At each end of a pool cleaner a chamber holds a foam float. Your part covers it and, with the tray's rim just below, takes the knocks against the pool wall: about 7 kg with its water, at 0.2 m/s.

Sizes from the cleaner's centre (x outward) and the floor (z up):
- recess in the shell: corners at (103.8, ±36) and (145, ±84.6), then straight outward; its floor is at z = 67.5;
- 3.3 mm clearance holes through that floor at (124, 0) and (136, ±46);
- the shell's front skirt: below the recess floor, an arc of radius 187.2 mm about x = −20, to be covered;
- tray rim beneath: top at z = 58, front radius 190.4 mm about the same point;
- the shell's top, or deck, round the cleaner's upright axis: flat at z = 112.7 out to radius 70 mm, then an arc of 130 mm radius, then a slope of 30°; round the recess the shell lies 2.8 mm lower than this;
- float: 10 mm thick on the recess floor, x = 108 to 156, cut away round the holes.

No air may stay under the part, or that end floats. Strong sun, chlorinated water. 80,000 a year.

A wall hit carries only ½ × 7 × 0.2² = 0.14 J, so a 2.2 mm moulded wall is a sensible start. ASA keeps its colour and toughness in the sun.

The sides stand on the recess floor. The front hangs lower, over the shell's skirt and down to the tray's rim, and is cut back inside to clear the skirt by 0.5 to 0.6 mm, and by 0.4 mm at the side walls. So the cap meets the wall before the shell does. The mould's parting is stepped to follow this edge, and needs no slide.

Three bosses, 6.1 mm across at their ends, reach down to the holes, so that screws enter from below and none show. The middle one has a blind hole 22 mm deep, the others 16 mm.

A slot 4 mm wide in the rear wall runs up to z = 104.5, close under the roof, and lets the air out as water comes in. The roof's inside peaks 2 mm above the slot, so about 0.3 mL of air stays; it lifts only 0.003 N, too little to float that end. Above z = 70 the front slopes back. The top has a broad sunk panel, whose underside still clears the float.

The part in FreeCAD (millimetres):

```python
"""End cap."""

import FreeCAD as App
import Part
from FreeCAD import Vector
from math import degrees, radians, sin, sqrt, tan

DRAFT = 0.7
BOSS_D = 6.4
PILOT_D = 2.3
RIM_Z = 58
DECK_Z, DECK_FLAT, DECK_BEND, DECK_SLOPE = 112.7, 70, 130, 30  # flat, then an arc, then a cone
CAP_PLAN = [(104, 36, 8), (145, 84.5, 6), (190, 84.5, 0)]
CAP_R, CAP_BACK = 190, 20  # the front is an arc whose centre lies behind the middle
CAP_WALL, CAP_PROUD, CAP_KNEE_Z, CAP_BEVEL = 2.2, 1.4, 70, 55
PANEL_TOP, PANEL_TOP_Z = [(114, 31, 5), (155, 100, 0), (190, 100, 0)], 108
PANEL_FOOT, PANEL_FOOT_Z = [(132, 29.5, 5), (169.5, 97, 0), (190, 97, 0)], 72
PANEL_FLOOR = [(112, 95.3), (144, 86.5), (176, 71.5)]  # radius, height
SHELF_Z = 67.5  # floor of the float chamber
CAP_SCREWS = [(124, 0), (136, 46), (136, -46)]
CAP_VENT_W, CAP_VENT_Z = 4, 104.5  # a slot in the rear wall


def both_sides(half):
    return [(x, -y, r) for x, y, r in half] + half[::-1]


def grown(corners, by):
    """An anticlockwise outline, moved outward."""
    out = []
    for before, (x, y, r), after in zip(corners[-1:] + corners, corners, corners[1:] + corners[:1]):
        a = Vector(x - before[0], y - before[1], 0).normalize()
        b = Vector(after[0] - x, after[1] - y, 0).normalize()
        k = by / (1 + a.dot(b))
        out.append((x + (a.y + b.y) * k, y - (a.x + b.x) * k, r and max(r + (by if a.cross(b).z > 0 else -by), 0.5)))
    return out


def rounded_path(points, radii):
    """Straights and arcs through the corner points, in order."""
    ends, arcs = [], []
    for before, at, after, r in zip(points[-1:] + points, points, points[1:] + points[:1], radii):
        a, b = (before - at).normalize(), (after - at).normalize()
        half = a.getAngle(b) / 2
        run = r / tan(half) if r else 0
        ends.append((at + a * run, at + b * run))
        if r:
            middle = at + (a + b).normalize() * (r / sin(half) - r)
            arcs.append(Part.Arc(ends[-1][0], middle, ends[-1][1]).toShape())
        else:
            arcs.append(None)
    lines = [Part.makeLine(p[1], q[0]) for p, q in zip(ends, ends[1:] + ends[:1])]
    return Part.Wire([edge for pair in zip(arcs, lines) for edge in pair if edge is not None])


def rounded(corners, z=0):
    return rounded_path([Vector(x, y, z) for x, y, r in corners], [r for x, y, r in corners])


def drafted(corners, z0, z1, draft=DRAFT):
    """An outline raised from z0, where it has its size, to z1, where the draft has made it smaller."""
    return ruled((corners, z0), (grown(corners, -(z1 - z0) * tan(radians(draft))), z1))


def ruled(*levels):
    """A solid through (outline, height) levels."""
    return Part.makeLoft([rounded(corners, z) for corners, z in levels], True, True)


def turned(profile):
    """A solid of revolution from (radius, height) or (radius, height, corner radius) points."""
    points = [Vector(-p[0], 0, p[1]) for p in profile]
    radii = [p[2] if len(p) > 2 else 0 for p in profile]
    return Part.Face(rounded_path(points, radii)).revolve(Vector(0, 0, 0), Vector(0, 0, 1), 360)


def pilot(x, y, z, deep):
    """Blind hole for a thread-forming screw, running up from z, with a lead-in."""
    r = PILOT_D / 2 + 0.02
    hole = turned([(0, -1), (1.5, -1), (1.5, 0), (r, 0.5), (r - deep / 104, deep), (0, deep)])
    return hole.translated(Vector(x, y, z))


def blended(solid, *blends):
    """Rounds, in turn, the sharp edges that each (radius, test) picks by the edge's middle point."""
    for radius, picks in blends:
        chosen = []
        for e in solid.Edges:
            middle = e.getParameterByLength(e.Length / 2)
            p = e.valueAt(middle)
            if not picks(p) or abs(e.tangentAt(middle).z) >= 0.7:
                continue
            pair = [f for f in solid.Faces if any(e.isSame(other) for other in f.Edges)]
            if len(pair) != 2:
                continue
            a, b = [f.normalAt(*f.Surface.parameter(p)) for f in pair]
            if degrees(a.getAngle(b)) > 6:
                chosen.append(e)
        solid = solid.makeFillet(radius, chosen)
    return solid


def near(outline, p, within):
    return outline.distToShape(Part.Vertex(p.x, p.y, 0))[0] < within


def deck_z(r, sink=0.0):
    """Height of the deck at radius r, or of a surface sunk below it."""
    bend = DECK_BEND - sink
    run = min(max(r - DECK_FLAT, 0), bend * sin(radians(DECK_SLOPE)))
    return DECK_Z - DECK_BEND + sqrt(bend ** 2 - run ** 2) - max(r - DECK_FLAT - run, 0) * tan(radians(DECK_SLOPE))


def dome(sink=0.0, out=182):
    """All that lies under the deck, or under a surface sunk below it."""
    bend = DECK_BEND - sink
    crest = DECK_FLAT + bend * tan(radians(DECK_SLOPE / 2))
    return turned([(0, 40), (out, 40), (out, deck_z(out, sink)), (crest, DECK_Z - sink, bend), (0, DECK_Z - sink)])


def cap_skin(sink=0.0):
    """An end cap's outer body, or with sink its hollow."""
    edge, rise = CAP_R - sink, 45
    panel = ruled((grown(both_sides(PANEL_FOOT), 1.1 * sink), PANEL_FOOT_Z), (grown(both_sides(PANEL_TOP), 1.1 * sink), PANEL_TOP_Z))
    a, b, c = [Vector(-r, 0, z - 1.08 * sink) for r, z in PANEL_FLOOR]
    floor = Part.Arc(a, b, c).toShape()
    rest = Part.makePolygon([c, Vector(-195, 0, 60), Vector(-195, 0, 50), Vector(0, 0, 50), Vector(0, 0, a.z), a])
    under = Part.Face(Part.Wire([floor] + rest.Edges)).revolve(Vector(0, 0, 0), Vector(0, 0, 1), 360)
    panel = panel.cut(under)

    knee = CAP_KNEE_Z - 0.36 * sink
    front = turned([(0, 50), (edge + 0.1, 50), (edge - 0.3, knee, 1.5), (edge - 0.3 - rise / tan(radians(CAP_BEVEL)), knee + rise), (0, 120)])
    skin = drafted(grown(both_sides(CAP_PLAN), -sink), RIM_Z - sink, 115, 0.6)
    skin = skin.common(dome(sink - CAP_PROUD))
    skin = skin.common(front.translated(Vector(-CAP_BACK, 0, 0)))
    skin = skin.cut(panel)
    return skin.Solids[0]


def cap_vent():
    """Lets the air out from under a cap, which would else lift that end of the robot."""
    x, y = CAP_PLAN[0][0], CAP_VENT_W / 2
    return drafted([(x + 4, -y, 0), (x + 4, y, 0), (x - 4, y, 0), (x - 4, -y, 0)], SHELF_Z - 1, CAP_VENT_Z)


edge = rounded(both_sides(CAP_PLAN))
cap = blended(
    cap_skin(),
    (2, lambda p: p.z > CAP_KNEE_Z + 2 and not near(edge, p, 0.8)),
    (1.5, lambda p: p.z > RIM_Z + 5 and near(edge, p, 0.8)),
)
cap = cap.cut(cap_skin(CAP_WALL))

# its sides stand on the shelf, its front hangs over the shell's skirt
skirt_r, skirt_h = CAP_R - CAP_WALL - 0.15, SHELF_Z - RIM_Z + 1
skirt = Part.makeCone(skirt_r, skirt_r - skirt_h * tan(radians(1.5)), skirt_h, Vector(-CAP_BACK, 0, RIM_Z - 1))
cap = cap.cut(skirt.rotated(Vector(-CAP_BACK, 0, 0), Vector(0, 0, 1), 180))
cap = cap.cut(cap_vent())

boss_r, boss_h = (BOSS_D + 0.6) / 2, 105 - SHELF_Z
boss_limit = cap_skin(CAP_WALL / 2)
for x, y in CAP_SCREWS:
    boss = Part.makeCone(boss_r - boss_h * tan(radians(DRAFT)), boss_r, boss_h, Vector(x, y, SHELF_Z))
    cap = cap.fuse(boss.common(boss_limit))
cap = cap.removeSplitter()
for x, y in CAP_SCREWS:
    cap = cap.cut(pilot(x, y, SHELF_Z, 22 if y == 0 else 16))

result = cap
Part.show(result)
```
